This panel closes one side of a drone's electronics box against spray and rinsing water; it carries no flight load. The box has two horizontal plates, 2 mm thick and 48 mm apart, whose side edges lie 175 mm from the centre and whose cut corners lie 210 mm out on the diagonals. Each plate has two slots for the panel, 16.6 x 1.9 mm, centred 170.25 mm from the centre and 36 mm either side of the middle. Arm seats 30 mm wide stand on the diagonals and fill the full height between the plates; the panel must meet the flank of one at each end. Joints may be bedded in sealant. 600 are needed a year.

One strip can close the side and half of each neighbouring corner, so the only upright joints are at the arm seats. I cut it from 1.5 mm 5052-H32, which bends well, and turn both ends in by 45 degrees at an inside radius of 1.5 mm.

Two 16 mm tabs on each long edge drop into the plates' slots. They locate the panel without screws and stand out 1.95 mm, so they stay just below the outer faces of the 2 mm plates. The body is 47.7 mm high, which leaves 0.3 mm of the 48 mm gap for silicone.

Each wing measures 20.5 mm from the unrounded corner and stops 0.3 mm short of the seat's flank, again for sealant. Its outer face lies 206 mm out on the diagonal, 4 mm inside the plates' edge, as the main face does along the side.

The part in build123d (millimetres):

```python
"""Side panel. Its outer face lies on z = 0; the wings turn in to the arm seats."""

import math
from build123d import *

DECK_T = 2
DECK_GAP = 48
DECK_HALF, DECK_CORNER = 175, 210  # from the middle to the sides and to the cut corners
PANEL_T, PANEL_BEND, PANEL_INSET, PANEL_BED = 1.5, 1.5, 4, 0.3  # the bed of silicone round each panel
PANEL_H = DECK_GAP - PANEL_BED
TAB_W, TAB_PITCH = 16, 72  # tabs of the side panels
SEAT_W = 30


def sin(degrees):
    return math.sin(math.radians(degrees))


def cos(degrees):
    return math.cos(math.radians(degrees))


def swung(point, degrees):
    x, y = point
    return x * cos(degrees) - y * sin(degrees), x * sin(degrees) + y * cos(degrees)


PANEL_HALF = (DECK_CORNER - PANEL_INSET) * math.sqrt(2) - (DECK_HALF - PANEL_INSET)
PANEL_WING = (DECK_HALF - PANEL_INSET - PANEL_HALF) / math.sqrt(2) - SEAT_W / 2 - PANEL_BED

setback = (PANEL_BEND + PANEL_T) * sin(22.5) / cos(22.5)
with BuildPart() as panel:
    with BuildSketch(Plane.XZ):
        with BuildLine():
            tip = swung((PANEL_WING, 0), 45)
            FilletPolyline((-PANEL_HALF - tip[0], tip[1]), (-PANEL_HALF, 0), (PANEL_HALF, 0), (PANEL_HALF + tip[0], tip[1]), radius=PANEL_BEND + PANEL_T)
            inner, inward = PANEL_HALF - setback * PANEL_T / (PANEL_BEND + PANEL_T), swung((0, PANEL_T), 45)
            end = (PANEL_HALF + tip[0] + inward[0], tip[1] + inward[1])
            FilletPolyline((-end[0], end[1]), (-inner, PANEL_T), (inner, PANEL_T), end, radius=PANEL_BEND)
            for s in (-1, 1):
                Line((s * end[0], end[1]), (s * (PANEL_HALF + tip[0]), tip[1]))
        make_face()
    extrude(amount=PANEL_H / 2, both=True)
    with BuildSketch(), GridLocations(TAB_PITCH, 0, 2, 1):
        Rectangle(TAB_W, DECK_GAP + 2 * DECK_T - 0.4)
    extrude(amount=PANEL_T)

result = panel.part
```
